Here is the cap for a drone's 20 litre spray tank. It must open by a gloved hand, keep liquid in when the drone tilts, and let air in as the pumps draw 12 litres a minute.

Datum: the neck's rim, on its axis.
- Neck: 112 mm outside. Its thread is a bead 2.5 mm proud, on a helix of 8 mm pitch, which climbs from 12 mm to 4 mm below the rim in one turn. It is interrupted for 20 degrees at two opposite places, at the turn's start and halfway.
- A strainer hangs in the neck. Its flat rim, 102 mm inside and 111 mm outside, lies on a foam ring of its own, which seals it to the neck's end; the rim's top is 4 mm above the datum. The cap seals on this rim with a foam ring, 104.5 x 111.5 x 3 mm, squeezed to 2 mm.
- Air valve: a rubber umbrella 16 mm across, for a 3 mm hole in a 2.5 mm wall.

Pesticide, fertiliser and sun. 20,000 a year.

PP resists farm chemicals and moulds cheaply. Plain PP turns brittle in the sun and its lugs could crack, so the grade must be UV-stabilised for outdoor use. A full internal thread would need a core that unscrews, so I use four lugs, each 22 degrees long, on the same 8 mm helix. All four bear on the bead and miss its gaps.

The upper flank of each lug is formed by a finger of the mould that reaches through the crown. This leaves four slots there, outside the seal, where they can't leak.

The cap is 133 mm across its 12 grip ribs and 26 mm high. Its bore is 118 mm at the crown, which clears the 117 mm bead.

Inside the crown a 105 mm ring stretches the foam seal and holds it when the cap is off. The ring is 1.8 mm high, so it also ends the seal's squeeze.

The crown is 2.5 mm thick to suit the valve. Four 2.5 mm holes under the umbrella pass 12 litres a minute at about 10 m/s, which costs some 2 mbar.

CAD program (build123d, mm):

```python
"""Filler cap. z = 0 is the underside of its crown."""

from math import copysign, cos, radians, sin, tan
from build123d import *

def polar(r, angle, about=(0, 0)):
    return about[0] + r * cos(radians(angle)), about[1] + r * sin(radians(angle))


def circle_of(r, count, first=0, about=(0, 0)):
    return [polar(r, first + k * 360 / count, about) for k in range(count)]


CENTRE = [(0, 0)]
FOAM_SQUEEZED = 0.67
FILLER_D = 112
FILLER_TOP = 812
FILLER_PITCH = 8
THREAD_Z = 800
LUG_ARCS = [(34 + 90 * k, 22) for k in range(4)]
CAP_LUG, CAP_WINDOW = [(0.4, -3.2), (4.4, -3.8), (4.4, 0), (0.4, 0)], [(0, -1.55), (3.4, -0.53), (3.7, 30), (-0.3, 30)]
CAP_D, CAP_HEIGHT, CAP_WALL, CAP_RIBS, CAP_SEAL = 133, 26, 2.5, 12, 3
VENT_STEM, VENT_HOLES = 3, circle_of(5, 4)
BASKET_Z = FILLER_TOP + FOAM_SQUEEZED * CAP_SEAL
BASKET_RIM = 2
CAP_SEAL_RING = (FILLER_D - 7.5, FILLER_D - 0.5)
CUT = Mode.SUBTRACT


def inset(points, d):
    """The polygon whose sides lie d further in."""
    way = copysign(1, sum(a[0] * b[1] - b[0] * a[1] for a, b in zip(points, points[1:] + points[:1])))
    moved = []
    for a, b, c in zip(points[-1:] + points[:-1], points, points[1:] + points[:1]):
        m, n = (Vector(p[1] - q[1], q[0] - p[0]).normalized() * way for p, q in ((a, b), (b, c)))
        corner = Vector(b) + (m + n) * (d / (1 + m.dot(n)))
        moved.append((corner.X, corner.Y))
    return moved


def outline(points, r=0, on=Plane.XY):
    with BuildSketch(on) as sketch:
        Polygon(*points, align=None)
        if r:
            fillet(sketch.vertices(), r)
    return sketch.sketch


def boss(places, d, z0, z1, draft=0, mode=Mode.ADD, on=Plane.XY):
    """Round bosses, d across at z0; with draft they narrow toward z1."""
    tip = d / 2 - abs(z1 - z0) * tan(radians(draft))
    with Locations(*(on.location * Pos(x, y, (z0 + z1) / 2) for x, y in places)):
        if draft:
            Cone(*((d / 2, tip) if z1 > z0 else (tip, d / 2)), abs(z1 - z0), mode=mode)
        else:
            Cylinder(d / 2, abs(z1 - z0), mode=mode)


def bore(places, d, z0, z1, draft=0, on=Plane.XY):
    boss(places, d, z0, z1, draft, CUT, on)


def ribs(lines, width, z0, z1, draft=1, mode=Mode.ADD, on=Plane.XY):
    """Straight ribs, each from one point to another, standing on z0."""
    lean, made = abs(z1 - z0) * tan(radians(draft)), []
    for a, b in lines:
        side = Vector(a[1] - b[1], b[0] - a[0]).normalized() * (width / 2)
        foot = [(p.X, p.Y) for p in (Vector(a) - side, Vector(b) - side, Vector(b) + side, Vector(a) + side)]
        made.append(Solid.make_loft([on * Wire.make_polygon([(x, y, z) for x, y in inset(foot, d)]) for z, d in ((z0, 0), (z1, lean))], True))
    add(made, mode=mode)


def helical(section, arcs, z, about=(0, 0), mode=Mode.ADD):
    """Stretches of the filler's thread."""
    face = outline([(FILLER_D / 2 + out, up) for out, up in section], 0, Plane.XZ)
    for start, turn in arcs:
        angles = [start + turn * k / 12 for k in range(13)]
        loft([Pos(*about, z + FILLER_PITCH * angle / 360) * Rot(0, 0, angle) * face for angle in angles], mode=mode)


CAP_Z = BASKET_Z + BASKET_RIM + FOAM_SQUEEZED * CAP_SEAL
CAP_BORE = FILLER_D + 6


def cap_windows(mode):
    """Over each lug, outside the seal: the mould reaches through them."""
    helical(CAP_WINDOW, [(start - 1, turn + 2) for start, turn in LUG_ARCS], THREAD_Z - CAP_Z, mode=mode)


skirt = CAP_WALL - CAP_HEIGHT
with BuildPart() as cap:
    boss(CENTRE, CAP_D - 4, skirt, CAP_WALL, 2)
    fillet(cap.faces().sort_by(Axis.Z)[-1].edges(), 4)
    ribs(zip(circle_of(CAP_D / 2 - 5, CAP_RIBS), circle_of(CAP_D / 2, CAP_RIBS)), 5, skirt, -2, 2)
    bore(CENTRE, CAP_BORE, 0, skirt, -1)
    boss(CENTRE, CAP_SEAL_RING[0] + 0.5, 0, -0.6 * CAP_SEAL)  # the seal is stretched over this ring, which also ends its squeeze
    bore(CENTRE, CAP_SEAL_RING[0] - 2.5, -CAP_SEAL, 0, 1)
    helical(CAP_LUG, LUG_ARCS, THREAD_Z - CAP_Z)  # four lugs in place of a full thread
    cap_windows(CUT)
    bore(CENTRE, VENT_STEM, 0, CAP_WALL)
    bore(VENT_HOLES, 2.5, 0, CAP_WALL)  # 12 L/min of air at 2 mbar

result = cap.part
```
